Four belts' idlers in each robot, two per arm, need a pin that holds them and sets the belt's tension. At 300 robots that makes 1,200 pins a year.

The seat is a flat boss with one M3 thread; measure heights from it. On the boss lies a shim 10 × 16 × 1 mm, then two ball bearings 10 × 30 × 9 mm, one on the other. Only their inner rings, 16 mm across, may be clamped. A cap screw comes from above and holds everything. The cover is 23.8 mm above the boss, and the screw's head, 3 mm high, has to fit under it.

The idler's axis must move at least 2 mm each way across the belt. It is set from above through a 36 mm opening, then locked. The belt presses on the idler with up to 300 N. It runs in clean air.

One screw has to serve for both setting and clamping, so the pin is an eccentric: its 3.4 mm screw hole lies 2.4 mm off centre. Turning the pin shifts the idler by up to 2.4 mm each way. It is turned from stainless 303, with the hole drilled off centre; 0.9 mm of wall remains at the thin side.

The body is 10 mm across and 18.8 mm long, 0.2 mm less than shim and bearings together. The head therefore clamps the inner rings against the boss.

The head is a 13 mm hexagon trimmed to 14.5 mm, inside the 16 mm ring, and takes a box spanner. It is 1.5 mm thick, so the screw's head ends at 23.5 mm, just under the cover.

At worst the belt turns the pin with 300 N × 2.4 mm = 0.72 N m. With 1.5 kN in the screw and friction of 0.15 at 6 mm radius, the head holds 1.35 N m.

The part in CadQuery (millimetres):

```python
"""Tensioner eccentric. A box spanner turns it about its screw, which then clamps it; its head's underside lies on z = 0."""

import math

import cadquery as cq

IDLER_BEARING = (10, 30, 9)
ECCENTRIC = 2.4
IDLER_SHIM = (10, 16, 1)
ECCENTRIC_HEAD_D, ECCENTRIC_FLATS, ECCENTRIC_HEAD_T = 14.5, 13, 1.5
METRIC = {2: (2.4, 0.4, 3.8, 1.5), 2.5: (2.9, 0.45, 4.5, 2), 3: (3.4, 0.5, 5.5, 2.5), 4: (4.5, 0.7, 7, 3), 5: (5.5, 0.8, 8.5, 4), 6: (6.6, 1, 10, 5), 8: (9, 1.25, 13, 6)}
NIP = 0.2  # left between two pieces that clamp a bearing's ring


def hexagon(flats):
    return cq.Workplane("XY").polygon(6, flats / math.cos(math.pi / 6))


length = 2 * IDLER_BEARING[2] + IDLER_SHIM[2] - NIP
head = (
    hexagon(ECCENTRIC_FLATS)
    .extrude(ECCENTRIC_HEAD_T)
    .intersect(cq.Workplane("XY").circle(ECCENTRIC_HEAD_D / 2).extrude(ECCENTRIC_HEAD_T))
)
eccentric = (
    cq.Workplane("XY")
    .circle(IDLER_BEARING[0] / 2)
    .extrude(-length)
    .union(head)
    .faces(">Z")
    .workplane(origin=(ECCENTRIC, 0, 0))
    .hole(METRIC[3][0])
)

result = eccentric
```
